- Holds the lower run of a drag chain between two bed beams and shields it from weld spatter.
- The chain is 100 wide and 35 high. The tray's room is 134 wide, between tube ends.
- Datum: the tray's near end, on its centreline. Two trays lie end to end, each from one cross foot to the next; length 1,755.
- M6 threads in the feet: 25 mm either side of the centreline, at 30 and 1,725 mm.
- The chain's fixed end is screwed from below at ±25 mm, about 965 mm along. A cable duct is tied on at 710 mm, on the centreline.
- A cable bundle leaves through the left side at 850 mm, 30 mm above the tray's underside, in a 36 mm grommet.
- Someone may step into it: 1,000 N between feet 1,535 mm apart.
- 60 a year, one drawing for both.

Between the feet the tray has to carry itself, so its sides do two jobs: they guide the chain and act as the beam.

The tray's top must stay open for the chain to roll in and out, so the tray alone doesn't keep off spatter from work welded over it. With the carriage that pulls the chain at its far end, 1,620 mm of chain and cables lies open between the cable duct and the carriage. I therefore put a glass-fibre welding blanket on the parts list, one for each machine, 300 mm wide and 2 m long. It reaches 190 mm past each end of the opening and 85 mm past each side of the tray, whose upper edges carry it 63 mm above the chain. When the carriage stands nearer, the spare length lies back over the duct. The chain is shielded only while the blanket is on, so I ask for a line in the operating instructions: lay it before anyone welds above the chain, and take it off before the carriage moves.

I fold it from 2 mm DC01 as a plain channel, 130 wide and 100 high. That leaves 13 mm on each side of the chain and 2 mm to the tube ends outside. The section has a modulus of about 10,200 mm³ at its upper edges. A step at mid-span gives 1,000 × 1,535 / 4 = 384,000 N mm, or 38 MPa.

Two bends and one laser-cut blank suit 60 a year without tooling. All holes are cut flat: seven of 6.6 in the floor and the 36 mm port in the left side. Both trays carry the full pattern. The second leaves the chain, duct and grommet holes empty, which costs less than a second part number.

CAD program (build123d, mm):

```python
"""Chain tray."""

import math
from build123d import *

CLEAR = {4: 4.5, 5: 5.5, 6: 6.6, 8: 9, 10: 11, 12: 13.5, 16: 17.5, 24: 25}
BED_L = 6900
BEAM_H = 120
FOOT_H = 180
FOOT_Z = 55
BEAM_Z = FOOT_Z + FOOT_H
BED_TOP = BEAM_Z + BEAM_H
RETURN_Z = 265
JUNCTION_Y = 4240
STRIP_SEAT = 6
RAIL_Z = BED_TOP + STRIP_SEAT
BLOCK_H = 42
TRAY_W = 130
TRAY_H = 100  # the upper edges carry a welding blanket clear of the chain while work is welded above
TRAY_T = 2
TRAY_L = 1755
TRAY_HOLES = (50, 30)
TRAY_Y = (BED_L - 2 * TRAY_L, BED_L - TRAY_L)
TRAY_PORT_Y, TRAY_PORT_Z, TRAY_PORT_D = JUNCTION_Y - TRAY_Y[0], RETURN_Z - BEAM_Z, 36
CHAIN_H = 35
CHAIN_PITCH = 56
CHAIN_Y = 2925
CHAIN_PAD = 3
CHAIN_SAG = 0.45
GLIDE_DUCT_TIE = 4100
PLATE_T = 25
BLOCK_RECESS = 2
CARRIAGE_Z = RAIL_Z + BLOCK_H - BLOCK_RECESS
CARRIAGE_TOP = CARRIAGE_Z + PLATE_T
TOP = (Align.CENTER, Align.CENTER, Align.MAX)


def polar(r, angle):
    return r * math.cos(math.radians(angle)), r * math.sin(math.radians(angle))


def level(points, z):
    return [(x, y, z) for x, y in points]


def hole(d, depth, lead_in=0):
    """A hole down from each current location."""
    Cylinder(d / 2, depth, align=TOP, mode=Mode.SUBTRACT)
    if lead_in:
        Cone(d / 2, d / 2 + lead_in, lead_in, align=TOP, mode=Mode.SUBTRACT)


def channel(w, h, t, r):
    """The section of a sheet folded to a U, open toward +y."""
    with BuildSketch() as section:
        with Locations((0, h)):
            RectangleRounded(w, 2 * h, r + t)
            RectangleRounded(w - 2 * t, 2 * (h - t), r, mode=Mode.SUBTRACT)
            Rectangle(w, h, align=(Align.CENTER, Align.MIN), mode=Mode.SUBTRACT)
    return section.sketch


def chain_headings(rolled=0):
    """Where each link of the drag chain points, from its moving end: the upper run hangs in a flat arc, and the lower run lies in the tray."""
    upper, bend = 36 - rolled, [-30, -68, -106, -143]
    climb = CHAIN_FLOOR - CHAIN_TOP - sum(polar(CHAIN_PITCH, a)[1] for a in bend)
    arc = [CHAIN_SAG * (k - (upper - 1) / 2) for k in range(upper)]
    slope = math.degrees(math.asin(climb / sum(polar(CHAIN_PITCH, a)[0] for a in arc)))
    return [0] + [slope + a for a in arc] + bend + [-180] * (12 + rolled)


def chain_pins(headings):
    pins = [(CHAIN_Y, CHAIN_TOP)]
    for heading in headings:
        pins.append(tuple(a + b for a, b in zip(pins[-1], polar(CHAIN_PITCH, heading))))
    return pins


CHAIN_TOP, CHAIN_FLOOR = CARRIAGE_TOP - CHAIN_PAD - CHAIN_H / 2, BEAM_Z + TRAY_T + CHAIN_H / 2
CHAIN_HEADINGS = chain_headings()
CHAIN_PINS = chain_pins(CHAIN_HEADINGS)
CHAIN_LINKS = [((a[0] + b[0]) / 2, (a[1] + b[1]) / 2) for a, b in zip(CHAIN_PINS, CHAIN_PINS[1:])]
CHAIN_SCREW_X = (-TRAY_HOLES[0] / 2, TRAY_HOLES[0] / 2)
TRAY_FLOOR_HOLES = [(x, y) for x in CHAIN_SCREW_X for y in (TRAY_HOLES[1], TRAY_L - TRAY_HOLES[1], CHAIN_LINKS[-1][0] - TRAY_Y[0])]
TRAY_TIE = (0, GLIDE_DUCT_TIE - TRAY_Y[0])

with BuildPart() as part:
    extrude(Plane.XZ * channel(TRAY_W, TRAY_H, TRAY_T, TRAY_T), TRAY_L, dir=(0, 1, 0))
    with Locations(*level([*TRAY_FLOOR_HOLES, TRAY_TIE], TRAY_T)):
        hole(CLEAR[6], TRAY_T)
    with Locations(Location((-TRAY_W / 2, TRAY_PORT_Y, TRAY_PORT_Z), (0, -90, 0))):
        hole(TRAY_PORT_D, TRAY_T)

result = part.part
```
